The lower leg of a small air-driven figure joins a foot to a knee pivot; two are needed a year, for indoor use. Take the point where the leg's axis meets the foot's sloping top face as datum, with z up the leg and x outward. The foot has a round seat, 20.1 mm wide and 3 mm deep, an M5 screw from below on the axis, and a 3 mm dowel 6.5 mm inward that stands 4 mm out of the seat's floor. The knee axis runs along x at z = 100; the thigh's bush flange bears at x = 6, and the pivot screw (6 mm shoulder, M5) sits in a pressed steel cup, 9 mm across and 4 mm deep. At z = 19 a cylinder's rod end turns on a 5.95 mm journal, 9.2 mm long, with its 9 mm head outward and the rod 12 mm from the leg's axis. An M3 screw with a 9 mm washer holds the journal's inner end. A 7.5 mm spring round the rod reaches 25 mm from that pin. The rod pushes with 51 N, and a tug on the figure adds 3 N m sideways.

A seat, a pivot and a journal lie on one straight line, so the leg is 20 mm bar in 6061-T6, turned and then flatted from two sides.

The spring's inner edge is at x = 8.25, inside a full bar's surface at 10. A flat at x = 2.5 from z = 14.5 to 44 clears it and seats the rod end's head. The flat runs out in 7.94 mm radii, which leave no sharp notch.

A notch behind the journal cuts the web to 9 mm, so the 9.2 mm journal turns freely when its screw is tight. This is the weakest section. The rod pushes 14 mm from its middle, which adds 51 N × 14 mm = 0.7 N m to the tug's 3 N m: 3.7 N m / 150 mm³ is about 25 MPa, far below yield.

At the knee the bar is milled to x = 6 from z = 76 up. That leaves 16 mm for the 4 mm cup recess and a long M5 thread. The foot end has a blind M5 thread and a slightly loose dowel hole, so the pin stays in the foot.

The model, in CadQuery:

```python
"""Shank."""

import math
import cadquery as cq

BAR_D = 20  # the leg is turned to this
BAR_EDGE = 0.8  # chamfer on the bars' ends
CENTRE_D, CENTRE_DEPTH, CENTRE_MOUTH = 2.5, 5, 4  # 60 degree centre holes
LEAD = 0.3  # lead-in of bores and threads
PITCH = {3: 0.5, 4: 0.7, 5: 0.8}
TIGHT = 0.02
PAST = 30  # how far a cut runs past the bar
PIVOT_M = 5
CUP_D = 9
CUP_LONG = 4
JOURNAL_D = 6
JOURNAL_WEB = 9
NOTCH_W = 10  # notch for the rod end's screw
SEAT_DEPTH = 3
ANKLE_THREAD = 9.5
DOWEL_D = 3
DOWEL_DEPTH = 6
ANKLE_DOWEL = 6.5
KNEE_Z, SHANK_TOP, SHANK_LAP, SHANK_LAP_FROM = 100, 111, 6, 76
LIMB_FLAT = 2.5  # the long flat's distance from the axis
SHANK_FLAT, RUN_OUT_R, SHANK_PIN = (14.5, 44), 7.94, 19
X = cq.Vector(1, 0, 0)
Y = cq.Vector(0, 1, 0)
Z = cq.Vector(0, 0, 1)


def turned(outline, at, along):
    """A body of revolution from its (radius, height) outline."""
    plane = cq.Plane(origin=at, xDir=Y, normal=Y.cross(along))
    return cq.Workplane(plane).polyline(outline).close().revolve(360, (0, 0), (0, 1))


def hole(d, depth, at, along, lead=LEAD, point=True):
    """A drilled hole, from a face at `at` inward, with its lead-in and the drill's point."""
    r = d / 2
    mouth = [(r + lead, 0), (r, lead)] if lead else [(r, 0)]
    return turned([(0, 0), *mouth, (r, depth), (0, depth + (0.3 * d if point else 0))], at, along)


# The turned blank of a limb
shank = (
    cq.Workplane("XY", origin=(0, 0, -SEAT_DEPTH))
    .circle(BAR_D / 2)
    .extrude(SHANK_TOP + SEAT_DEPTH)
    .edges("%CIRCLE")
    .chamfer(BAR_EDGE)
)
top = (0, 0, SHANK_TOP)
centre_cone = [(0, 0), (CENTRE_MOUTH / 2, 0), (0, CENTRE_MOUTH / 2 / math.tan(math.radians(30)))]
shank = shank.cut(hole(CENTRE_D, CENTRE_DEPTH, top, -Z, lead=0)).cut(turned(centre_cone, top, -Z))

# The lap at the knee
shank = shank.cut(
    cq.Workplane("XY", origin=(SHANK_LAP, 0, SHANK_LAP_FROM))
    .box(PAST, 2 * PAST, SHANK_TOP - SHANK_LAP_FROM, centered=(False, True, False))
)

# The long flat, with its round run-outs
shank = shank.cut(
    cq.Workplane("XZ", origin=(LIMB_FLAT + RUN_OUT_R, 0, sum(SHANK_FLAT) / 2))
    .slot2D(SHANK_FLAT[1] - SHANK_FLAT[0] + 2 * RUN_OUT_R, 2 * RUN_OUT_R, 90)
    .extrude(PAST, both=True)
)

# Reamed bearing of a rod end across the long flat, and the notch for its screw
shank = shank.cut(
    cq.Workplane("XY", origin=(LIMB_FLAT - JOURNAL_WEB - PAST, 0, SHANK_PIN))
    .box(PAST, 2 * PAST, NOTCH_W, centered=(False, True, True))
).cut(hole(JOURNAL_D, JOURNAL_WEB, (LIMB_FLAT, 0, SHANK_PIN), -X))

# The through thread for a pivot screw, and the recess for its cup
knee = (SHANK_LAP, 0, KNEE_Z)
shank = shank.cut(hole(PIVOT_M, BAR_D, knee, -X, lead=0)).cut(hole(CUP_D, CUP_LONG, knee, -X, point=False))

# A blind thread, and the tap drill's hole that runs on past it
ankle = (0, 0, -SEAT_DEPTH)
shank = shank.cut(hole(5 - PITCH[5], ANKLE_THREAD + 2 * PITCH[5], ankle, Z, lead=0))
shank = shank.cut(hole(5, ANKLE_THREAD, ankle, Z, point=False))

# The ankle's dowel
shank = shank.cut(hole(DOWEL_D + TIGHT, DOWEL_DEPTH, (-ANKLE_DOWEL, 0, -SEAT_DEPTH), Z))

result = shank
```
